Where a robot's upper arm turns on its shoulder, nine leads in a flat bundle of 21 x 10.5 mm must pass from the fixed reducer case through the arm's hub, and leave toward the axis. This part holds them. It stands on the case's outer face, the datum, under two neighbouring M5 screws of sixteen on a 123 mm circle; inside 56.5 mm radius the case steps up. The arm swings through 210 degrees round it. The hub's slot lies between a boss of 50.5 mm radius, up to about 50 mm above the datum, and an outer wall of 71 mm radius that narrows to 67 mm at 106 mm. The arm's cover begins at 127 mm; round the hub its inside slopes from 43 mm radius at that height to 59.5 mm radius at 110 mm. Allow 10 N of pull from the leads. The part must go in from the cover's side with the arm already bolted on. Yearly need: 300.

A slim strip that reaches 120 mm through a slot suits sheet steel: 2 mm S235, laser cut, bent and rolled, then tumbled so that no edge cuts the leads, and zinc plated.

The foot is 35 mm wide, spans both screws and is cut to a 56.7 mm radius to clear the step. The upright is 15 mm wide and rises at 69.5 mm radius. Straight up it would hit the slot's 67 mm rim, so it leans 7 degrees inward. The bundle is tied to its inner side and still clears the boss.

At 121.5 mm the strip turns toward the axis round an inner radius of 20 mm and ends 25 mm from it, 5.5 mm under the cover. A sharp corner would hit the cover's slope; the round bend clears it by about 2.5 mm. The tip widens to 22 mm, so that the tie can't slip off. 10 N at that height stresses the foot's bend to 10 x 121.5 / 10 mm³ = 122 MPa, about half of yield.

The part in FreeCAD (millimetres):

```python
"""Shoulder guide. The shoulder's axis is z, and the case's outer face, the datum, lies at z = 42."""

import math
import FreeCAD as App
import Part
from FreeCAD import Vector

CLEAR = {2.5: 2.9, 3: 3.4, 4: 4.5, 5: 5.5, 6: 6.6, 8: 9}
Z = Vector(0, 0, 1)


class Cycloid:
    """A cycloidal reducer between a motor and the upper arm; its places are values of z."""

    def __init__(self, flange, circle, screws, guide_root, guide_lean):
        self.flange = flange
        self.circle = circle
        self.screws = screws
        self.guide_root = guide_root  # how far from the axis that guide rises
        self.guide_lean = guide_lean  # and how it leans toward the axis

    @property
    def start(self):
        """The angle from the guide to the first screw of its case."""
        return 180 / self.screws


J2_UNIT = Cycloid((22, 42), 123, 16, 69.5, 7)
GUIDE_SHEET, GUIDE_WIDTH, GUIDE_TOP, GUIDE_BEND, GUIDE_TIP, GUIDE_EARS = 2, 15, 163.5, 20, 25, (3, 22)  # its strip, the z of its tongue's outer face, the inner radius of its bend, and its end with the ears that keep the tie on


def polar(r, angle):
    return Vector(r * math.cos(math.radians(angle)), r * math.sin(math.radians(angle)), 0)


def round_corners(plate, r):
    """A flat plate with its upright edges rounded."""
    return plate.makeFillet(r, [e for e in plate.Edges if e.BoundBox.ZLength > GUIDE_SHEET / 2])


def guide_point(unit, z, inward=0):
    """A place beside a guide's upright, so far inside its outer face."""
    lean = math.radians(unit.guide_lean)
    return Vector(unit.guide_root - (z - unit.flange[1]) * math.tan(lean) - inward / math.cos(lean), 0, z)


def guide_foot(unit):
    """A guide's foot, as far as its first bend. It lies on the reducer's flange, under two of the screws."""
    screws = [polar(unit.circle / 2, side * unit.start) for side in (1, -1)]
    edge = unit.guide_root - 2 * GUIDE_SHEET * math.tan(math.radians(45 + unit.guide_lean / 2))
    z = unit.flange[1]
    y = screws[0].y + CLEAR[5]
    r = unit.circle / 2 - 4.8
    x = math.sqrt(r**2 - y**2)
    arc = Part.Arc(Vector(x, -y, z), Vector(r, 0, z), Vector(x, y, z)).toShape()
    sides = Part.makePolygon([Vector(x, y, z), Vector(edge, y, z), Vector(edge, -y, z), Vector(x, -y, z)])
    plate = Part.Face(Part.Wire([arc] + sides.Edges)).extrude(Z * GUIDE_SHEET)
    plate = round_corners(plate, 1.5)
    holes = [Part.makeCylinder(CLEAR[5] / 2, GUIDE_SHEET + 2, p + Z * (z - 1)) for p in screws]
    return plate.cut(holes)


def guide_ears(x=GUIDE_TIP):
    length, width = GUIDE_EARS
    plate = Part.makeBox(length, width, GUIDE_SHEET, Vector(x, -width / 2, GUIDE_TOP - GUIDE_SHEET))
    return round_corners(plate, 1)


unit = J2_UNIT

t, foot = GUIDE_SHEET, unit.flange[1]
base = guide_foot(unit)
toe = base.BoundBox.XMax - 1

outer, inner = ([guide_point(unit, foot + k, k), guide_point(unit, GUIDE_TOP - k, k)] for k in (0, t))
points = [
    Vector(toe, 0, foot),
    *outer,
    Vector(GUIDE_TIP, 0, GUIDE_TOP),
    Vector(GUIDE_TIP, 0, GUIDE_TOP - t),
    *inner[::-1],
    Vector(toe, 0, foot + t),
]
profile = Part.Face(Part.makePolygon(points + points[:1]))
strip = profile.translated(Vector(0, -GUIDE_WIDTH / 2, 0)).extrude(Vector(0, GUIDE_WIDTH, 0))
for corner, r in zip((*outer, *inner), (2 * t, GUIDE_BEND + t, t, GUIDE_BEND)):
    bend = min(strip.Edges, key=lambda e: e.CenterOfMass.distanceToPoint(corner))
    strip = strip.makeFillet(r, [bend])

result = strip.multiFuse([base, guide_ears()]).removeSplitter()
Part.show(result)
```
